A shoulder pad needs a stiff backing where it bolts under a steel plate. The plate is 100 mm wide and its flat leg is 230 mm long. Measure along that leg from the inside corner where the plate bends down by 65 degrees, at an inside radius of 7.5 mm. Two M10 screws come through the plate at 67 and 190 mm. They are tightened only to 8 N·m, and the pad must be replaceable without reaching inside it. Vinyl cloth, 1 mm thick, wraps the edges and is stapled to the back. The finished pad is 236 mm long and 120 wide. It presses up with 1.1 kN, spread over the plate. 3,000 a year.

The steel plate carries the load, so the board only has to hold staples and screw threads. Plywood does both and is cheap to rout.

It is 12 mm thick to suit pronged T-nuts with an 11 mm barrel, pressed in from the foam side through 12 mm holes at 67 and 190 mm. The barrel ends 1 mm short of the board's back, so the screw clamps wood and not the nut against the plate.

The board is 118 mm wide and ends at 235 mm, which leaves 1 mm for the cloth at both sides and the free end. It overhangs the steel by 9 mm on each side, so no plate edge meets the user. It starts 6 mm from the corner, just clear of the bend. The two outer corners are rounded by 17 mm so that the cloth wraps without bunching.

CAD program (OpenSCAD, mm):

```openscad
// Top board.

$fn = 96;

PAD_W = 120;
PAD_TOP = 236;
PAD_EDGE = 18;
PAD_SCREWS = [67, 190];
CLOTH = 1;
BOARD = 12;
TNUT_D = 12;
TOP_BOARD_FROM = 6;

start = TOP_BOARD_FROM;
end = PAD_TOP;
screws = PAD_SCREWS;

eps = 0.01;

// Board outline, rounded at the two corners of the +X end.
module outline() {
    width = PAD_W - 2 * CLOTH;
    r = PAD_EDGE - CLOTH;

    hull() {
        translate([start, -width / 2])
            square([end - CLOTH - start - r, width]);
        for (side = [-1, 1])
            translate([end - CLOTH - r, side * (width / 2 - r)])
                circle(r = r);
    }
}

difference() {
    linear_extrude(height = BOARD)
        outline();

    for (x = screws)
        translate([x, 0, -eps])
            cylinder(d = TNUT_D, h = BOARD + 2 * eps);
}
```
